Three of these hold the grate in each charcoal stove, so we need 150,000 a year.

The fire's wall is a steel tube of 120 mm bore. Count heights from its foot. Air notches in the foot reach up to 8 mm and must stay open. The three parts sit at 120°, each on solid wall between two notches.

The grate is a flat disc 115 mm across and 3 mm thick, with its underside at 10 mm. Its rim has three notches, 14 mm wide and cut in to radius 49 mm. Midway between them are three straight slots, 43 mm long and 7 mm wide, centred at radius 44 mm.

The user drops the grate in from above and turns it by 60°. It must then stay put while being poked, not fall straight out when the stove is upside down, and still come out without tools. Load: 35 N on one part, at 800 °C.

A single strip of 1 mm 304, 12 mm wide, does all three jobs: carry, key and keep. It is bent in a progressive die and spot welded to the wall by its flat back, 18 mm high.

The ledge starts at 9 mm, just above the air notches, and reaches 16 mm inward. Its end turns up as a finger, which stands in a slot of the grate at radius 44 mm and limits its turning. The finger rises 3 mm above the ledge, so lifting the grate by 3 mm frees it.

Above, a keeper reaches 9.5 mm inward. It passes a notch of the grate with 1 mm at each side, and once the grate is turned it overlaps the rim. Upside down, the grate drops 13 mm onto it.

If the hot ledge sags, the grate bears at its edge, up to 4.1 mm from the middle of the back when pushed aside: 35 × 4.1 / 2 = 72 MPa, against about 80 MPa at 800 °C. That needs a hot test.

The part in CadQuery (millimetres):

```python
"""Grate tab. Heights count from the ledge's underside, 9 mm above the foot of the fire's wall."""

import cadquery as cq

SHEET = 1
TAB_W = 12
TAB_H = 18
LEDGE_L = 16
KEEPER_L = 9.5
FINGER_H = 4

BEND_R = 2 * SHEET  # outside of the bends
INNER_R = BEND_R - SHEET

# Its back is at x = 0; the ledge, with its finger, lies below and the keeper above.
result = (
    cq.Workplane("XZ")
    # outer side, from the finger's tip to the keeper's end
    .moveTo(-LEDGE_L, FINGER_H)
    .lineTo(-LEDGE_L, BEND_R)
    .tangentArcPoint((BEND_R, -BEND_R))
    .lineTo(-BEND_R, 0)
    .tangentArcPoint((BEND_R, BEND_R))
    .lineTo(0, TAB_H - BEND_R)
    .tangentArcPoint((-BEND_R, BEND_R))
    .lineTo(-KEEPER_L, TAB_H)
    # inner side, back to the finger
    .lineTo(-KEEPER_L, TAB_H - SHEET)
    .lineTo(-BEND_R, TAB_H - SHEET)
    .tangentArcPoint((INNER_R, -INNER_R))
    .lineTo(-SHEET, BEND_R)
    .tangentArcPoint((-INNER_R, -INNER_R))
    .lineTo(-LEDGE_L + BEND_R, SHEET)
    .tangentArcPoint((-INNER_R, INNER_R))
    .lineTo(-LEDGE_L + SHEET, FINGER_H)
    .close()
    .extrude(TAB_W / 2, both=True)
)
```
